A small chain oil tank is made from box section, 114.3 mm wide and 101.6 mm high, cut to 180 mm. Design one piece that closes either end and also carries the tank: 120 a year.

The box's underside lies 23 mm above a flat deck. At each end the deck has a tapped M10 hole, 36 mm beyond the box's end and on its middle line. One end takes an oil pump and the other a drain plug, both with an M16 × 1.5 thread and a 22 mm sealing ring. Each has its axis 14 mm above the box's underside and, seen from outside its own end, 36 mm to the right of the middle, so the two lie on opposite sides of the tank. The pump's body is 28 mm in diameter.

Full, the tank weighs only a few kilograms, but it rides on an excavator's attachment and gets shaken. It must be oil-tight.

Closing plate and foot can be one folded piece, which saves a separate bracket and its weld. It is 6.35 mm S355, laser-cut, folded once to an L and tapped.

The upright stands 4 mm beyond the box at the top and at both sides, as a ledge for the sealing fillet. The fold has an inside radius of 15 mm, so outside it ends 21.4 mm above the deck. The box starts at 23 mm and thus meets flat plate all round.

The M16 × 1.5 hole is tapped straight into the plate, which gives about four turns. Its sealing ring starts 26 mm above the deck, clear of the fold. As the hole is the same for pump and plug, the same part serves both ends, turned round.

The foot is 50 mm long, with an 11 mm hole for the M10 screw. The pump's body passes about 17 mm above it. The foot's outer corners are cut off.

The part in CadQuery (millimetres):

```python
"""Tank end."""

import cadquery as cq

T6 = 6.35
BEND_R = {T6: 15}  # inside radius by thickness
M10 = 10
CLEAR = 1
M16 = 16

TANK = (180, 114.3, 101.6)
TANK_LIFT, TANK_FOOT, TANK_LAP, TANK_SCREW_X = 23, 50, 4, 36
TANK_PORT = (36, 14)

half = TANK[1] / 2 + TANK_LAP
height = TANK_LIFT + TANK[2] + TANK_LAP

# The folded plate
part = (
    cq.Workplane("XZ")
    .polyline([(0, height), (0, 0), (TANK_FOOT, 0), (TANK_FOOT, T6), (T6, T6), (T6, height)])
    .close()
    .extrude(half, both=True)
)
part = part.edges("|Y").edges(cq.selectors.NearestToPointSelector((T6, 0, T6))).fillet(BEND_R[T6])
part = part.edges("|Y").edges(cq.selectors.NearestToPointSelector((0, 0, 0))).fillet(BEND_R[T6] + T6)

port = (
    cq.Workplane("YZ")
    .center(TANK_PORT[0], TANK_LIFT + TANK_PORT[1])
    .circle(M16 / 2)
    .extrude(T6)
)
corner = (
    cq.Workplane("XY")
    .polyline([(TANK_FOOT / 2, -half), (TANK_FOOT, -half), (TANK_FOOT, -half / 2)])
    .close()
    .extrude(T6)
)
screw = cq.Workplane("XY").center(TANK_SCREW_X, 0).circle((M10 + CLEAR) / 2).extrude(T6)

result = part.cut(port).cut(corner).cut(corner.mirror("XZ")).cut(screw)
```
